- Purpose: the seat that joins a bought, sprung castor to the post above it, under the body of a warehouse vehicle.
- Below: the castor's top plate, 110 x 135 x 6 mm, with four 11 mm holes for M10 on an 80 x 105 grid. A 2 mm packing plate lies between.
- Above: a square tube, 60 x 60 with a 5 mm wall, centred on the same grid.
- Load: up to 3.4 kN upward, the castor's rating, acting 40 mm off centre in any direction as the wheel trails.
- The castor must come off from below, with no access to the pad's upper side.
- Indoor floor dust; 80 pieces a year.

Nobody can hold a nut above this plate, so the threads have to be in it. A stock M10 x 20 screw passes 6 mm of castor plate and 2 mm of packing, which leaves 12 mm. I make the pad 12 mm thick and the screw uses all of it, 1.2 times its diameter.

Strength then follows by itself. The outer screws stand 22.5 mm beyond the tube's face. With the wheel trailing that way, the castor's plate presses there with 3,400 x (0.5 + 40 / 105) = 3,000 N. That gives 3,000 x 22.5 = 67 N m on a section of 110 x 12, about 26 MPa.

The outline repeats the castor's plate, 110 x 135 with 10 mm corners, so the packing is backed all over. The part is laser cut from S355, tapped M10 at four places, welded to the tube and powder coated with the chassis.

The part in build123d (millimetres):

```python
"""Castor pad."""

from build123d import *

SIDES = (1, -1)  # right, left
CASTOR_PLATE = (110, 135, 6)
CASTOR_GRID = (80, 105)
CASTOR_PAD_T = 12


def holes(diameter, spots):
    return [Pos(*spot) * Face(Wire.make_circle(diameter / 2)) for spot in spots]


def grid(across, along, middle=(0, 0)):
    return [(middle[0] + i * across / 2, middle[1] + j * along / 2) for i in SIDES for j in SIDES]


thickness = CASTOR_PAD_T
hole = 10

with BuildPart() as seat:
    with BuildSketch():
        RectangleRounded(*CASTOR_PLATE[:2], 10)
        add(holes(hole, grid(*CASTOR_GRID)), mode=Mode.SUBTRACT)
    extrude(amount=thickness)

result = seat.part
```
